- Hinge pin for one finger of a printed prosthetic hand. The finger turns 95° on it.
- Along the pin, from the palm's outer face: a cheek from 0 to 5 mm, the finger's slot from 5 to 12.2, then solid palm, in which the pin may reach 17.3.
- Bore: 6 mm with one flat, 2.5 mm from the axis. From 14.2 mm two ramped ledges narrow it, down to 3.8 mm between 15.3 and 16.1; behind them it opens again.
- The outer face has a pocket 1.4 mm deep, 6.2 mm wide and 7.75 high, for a head that mustn't turn.
- Finger tongue: 6.6 mm wide, bore 6 mm.
- Load: about 190 N across the pin, from a 30 N knock and the cord that resists it.
- It is pushed in by hand and comes out again when tweezers squeeze its inner end.
- For that the palm has a window on its underside, 7.6 mm wide, from 16.1 to 17.7 mm along the pin. A notch 3.4 mm wide, also open to the underside, runs 0.9 mm deeper than the head's pocket, so that a screwdriver can lever the pin out by its head.
- Two per hand, 80 a year.

A pin that snaps in and comes out again needs springy prongs, so I use PETG. It is printed solid, lying on a flat, and the prongs bend along the layers.

The shank is 5.7 mm, for 0.3 mm of running play. The keyed head, 5.8 × 7.4 × 1.4 mm, sinks flush and sets the direction of the slit. The slit lies along the cord's load, so the prongs bear it on edge.

It is 10.8 mm deep and 1.8 wide, and narrows to 0.8 at its root, so that the finger's bore doesn't wedge the prongs shut. The prongs thin toward their ends, which spreads the bending: snapping in strains them by about 0.9%, where PETG springs back from 1.2%. Square barbs of 0.5 mm catch behind the ledges.

The slit weakens the inner side of the finger's slot. About 11 mm² are left there for half the load: 95 / 11 = 9 MPa of shear.

The model, in build123d:

```python
"""Short knuckle pin."""

from build123d import *

PLAY = 0.3  # running pins on their diameter, tongues on each side
SEAT = 0.2  # on each side of the keyed head
PIN_HOLE, PIN_FLAT = 6, 2.35  # the flat from the axis
PIN_R = (PIN_HOLE - PLAY) / 2
TALL_HEAD = (5.8, 7.4)  # as wide as its shank, since it lies along the slit
HEAD_T = 1.4
PIN_SLIT = (1.8, 10.8)
SLIT_ROOT, SLIT_TAPER = 0.8, 6  # the slit narrows to its root over this length, so that the tongue's bore doesn't wedge the prongs shut
PIN_NECK, PIN_TAPER = 1.8, 13.5  # the prongs thin down to this half width, from so far behind the end
BARB, BARB_L, BARB_LAND = 0.5, 1, 0.4  # the square catch locks though the nozzle rounds its corners; the land is a bead wide
LEDGE = 1.2  # of the bore's ledges, which the barbs catch behind: the narrow 0.8 and the last 0.4 of the ramp
LEDGE_HALF = PIN_NECK + SEAT / 2  # the ledges centre the neck, so that each barb keeps a catch of 0.4 at least
SHORT_REACH = 5.1
SLOT = 7.2
CHEEK = 5
SHORT_PIN = CHEEK + SLOT + SHORT_REACH
length = SHORT_PIN
head = TALL_HEAD
proud = 0

catch, barb, full = length - BARB_L, LEDGE_HALF + BARB, PIN_HOLE / 2
side = [(full, 0), (full, length - PIN_TAPER), (PIN_NECK, catch - LEDGE - 2 * SEAT),
        (PIN_NECK, catch), (barb, catch), (barb, catch + BARB_LAND), (PIN_NECK, length)]
root = length - PIN_SLIT[1]
slit = [(SLIT_ROOT / 2, root + SLIT_ROOT / 2), (PIN_SLIT[0] / 2, root + SLIT_TAPER), (PIN_SLIT[0] / 2, length)]
with BuildPart() as pin:
    with BuildSketch(Plane.XY.offset(-PIN_FLAT)):
        Polygon(*side, *[(-x, y) for x, y in side[::-1]], align=None)
        Polygon(*slit, *[(-x, y) for x, y in slit[::-1]], align=None, mode=Mode.SUBTRACT)
        with Locations((0, slit[0][1])):
            Circle(SLIT_ROOT / 2, mode=Mode.SUBTRACT)
    extrude(amount=PIN_HOLE)
    Cylinder(PIN_R, 3 * length, rotation=(90, 0, 0), mode=Mode.INTERSECT)
    with Locations((0, HEAD_T, -PIN_FLAT)):
        Box(head[0], HEAD_T + proud, head[1], align=(Align.CENTER, Align.MAX, Align.MIN))

result = pin.part
```
